- Seals the hinge side of an outdoor cabinet door against spray (IP33) and, beyond what that rating asks, against dust.
- The door is a sheet steel pan, flat inside over a height of 1385 mm.
- A fixed lip on the door jamb, 2 mm thick and 1385 mm long, points into the pan. With the door shut, its edge stands 3.5 mm from the pan's inner face.
- Free width on that face: 20 mm to each side of the lip.
- The door swings through 105° by hand and must close without effort.
- Temperature: -45 to +40 °C.
- Yearly need: 600.

The gap is 3.5 mm and the only counterface is a sheet edge 2 mm thick, so the seal has to be soft enough for that edge to sink in. I use self-adhesive sponge strip, cut to length.

It is 5 mm thick when free. The lip presses it by 1.5 mm, or 30%, and it still touches if the door stands up to 1.5 mm too far out. Only a line 2 mm wide is squeezed, which keeps the door easy to shut.

The strip goes on the door's flat inner face, because the lip's edge is too narrow to hold adhesive. At 12 mm wide it leaves (12 - 2)/2 = 5 mm to each side of the lip for errors in hanging the door.

Its length of 1385 mm covers the whole lip and ends where the pan's bends begin, so it lies flat throughout.

CAD program (CadQuery, mm):

```python
"""Jamb seal."""

import cadquery as cq

SHEET, SHEET_R = 2, 2
BEND = SHEET + SHEET_R
SILL_H = 214
LINTEL_Z = 1613
DOOR_GAP = 3
DOOR_Z0, DOOR_Z1 = SILL_H + DOOR_GAP, LINTEL_Z - DOOR_GAP
DOOR_H = DOOR_Z1 - DOOR_Z0
DOOR_SEAL_T = 5
HINGE_SEAL_W = 12
JAMB_LIP_H = DOOR_H - 2 * BEND

w = JAMB_LIP_H
h = HINGE_SEAL_W
t = DOOR_SEAL_T

result = cq.Workplane("XY").box(w, h, t, centered=(True, True, False))
```
